Room air reaches a refrigerator's compressor from the front, under the cabinet, through a removable toe panel that must keep fingers out and line up with a door 600 mm wide. Heights are from the floor and distances ahead of the cabinet's face: the door's front is 54 mm ahead and its underside at 107 mm; a sill supports the panel at 101.2 mm, with 3.5 mm tapping screws 7 mm ahead, at the centre and 246 mm to each side; two rails between 52 and 92 mm high end 50 mm ahead, with outer faces 299 mm from the centre. The door may hang on either side, 284 mm from the centre, on a pin 33 mm ahead whose bearing has an 18 mm flange at 102 mm, beside a 13 mm hexagonal post 9 mm ahead; a spanner must reach their nuts from below, and 1,000 panels are made yearly.

Air enters through 33 upright slots, each 41 x 5.5 mm, or 33 x 219 = 7,200 mm² in all. At 5.5 mm they are too narrow for a finger. One punch makes every slot, so the blank is turret-punched from 0.8 mm DC01, then folded and powder-coated.

The front is 62 mm high and flush with the door, with a 5 mm gap below it. Side wings run back to the cabinet and hide the rails' front ends. A panel as wide as the door has only 0.2 mm between them. That is too little: about 0.07 mm of paint on each of the two faces leaves 0.06 mm, less than the folds and the welded rails vary, so such a panel can jam. This one is therefore 601 mm wide, which leaves 0.56 mm after painting and stands 0.5 mm past the door on each side. The top flange lies on the sill and has three 3.9 mm screw holes.

That flange is cut for the hinge on both sides, so the panel stays when the door is rehung. A hole closed round the pin would let the panel off only after the door and its pin. So each rear corner of the flange is cut away, from 9.5 mm ahead of the pin's centre to the back and from 9.5 mm inside it to the flange's end. This clears the bearing's flange by 0.5 mm, and the post; with its screws out, the panel slides forward while the door hangs. A notch 19 mm wide would clear them too, but it leaves a 5.4 mm strip at each end of the flange, which a touch would bend. A finger put into the cut meets the rail 10 mm below.

A lower flange, 18 mm deep, stiffens the bottom edge. Near each end it narrows to 8 mm, because the full depth would lie under the pin's nut.

CAD program (CadQuery, mm):

```python
"""Grille."""

import cadquery as cq

PANEL = 0.8
WIDTH = 601  # 0.5 mm past the door on each side, to clear the painted rails
X_OUT = WIDTH / 2
GRILLE_Z, GRILLE_TOP = 40, 102
VENTS, VENT_PITCH, VENT_W, VENT_H, VENT_Z = 33, 15.2, 5.5, 41, 69
Y_DOOR = -54
X_PIVOT = 284
Y_PIVOT = -33
BEARING_FLANGE = (18, 1)
CLEAR = 3.9
SIDES = (-1, 1)
GRILLE_SCREWS = [(x, -7) for x in (-246, 0, 246)]


def block(x, y, z):
    """A box between two values on each axis."""
    size = [abs(b - a) for a, b in (x, y, z)]
    return cq.Workplane(origin=(min(x), min(y), min(z))).box(*size, centered=False)


r = 2 * PANEL

# front with the two side flanges
height = (GRILLE_Z + r, GRILLE_TOP - r)
sides = (
    block((-X_OUT, X_OUT), (Y_DOOR, -0.5), height)
    .edges("|Z and <Y").fillet(r)
    .cut(
        block((PANEL - X_OUT, X_OUT - PANEL), (Y_DOOR + PANEL, 0), height)
        .edges("|Z and <Y").fillet(PANEL)
    )
)

# front with the top and foot flanges
width = (r - X_OUT, X_OUT - r)
fold = (
    block(width, (Y_DOOR, -0.5), (GRILLE_Z, GRILLE_TOP))
    .edges("|X and <Y").fillet(r)
    .cut(
        block(width, (Y_DOOR + PANEL, 0), (GRILLE_Z + PANEL, GRILLE_TOP - PANEL))
        .edges("|X and <Y").fillet(PANEL)
    )
    .cut(block(width, (Y_DOOR + 18, 0), (GRILLE_Z, GRILLE_Z + PANEL)))
)

p = sides.union(fold)
for s in SIDES:  # the foot flange leaves room for a spanner
    p = p.cut(block((s * (X_PIVOT - 22), s * (X_OUT - r)), (Y_DOOR + 8, 0), (GRILLE_Z, GRILLE_Z + PANEL)))

p = (
    p.copyWorkplane(cq.Workplane("XZ", origin=(0, Y_DOOR, VENT_Z)))
    .rarray(VENT_PITCH, 1, VENTS, 1)
    .slot2D(VENT_H, VENT_W, 90)
    .cutBlind(-PANEL)
)

top = cq.Workplane("XY", origin=(0, 0, GRILLE_TOP))
p = p.copyWorkplane(top).pushPoints(GRILLE_SCREWS).circle(CLEAR / 2).cutBlind(-r)

# rear corners cut away, so the grille slides forward past pivot pin and stop post
room = (BEARING_FLANGE[0] + 1) / 2
for s in SIDES:
    p = p.cut(block((s * (X_PIVOT - room), s * (X_OUT - r)), (Y_PIVOT - room, 0), (GRILLE_TOP - r, GRILLE_TOP)))

result = p
```
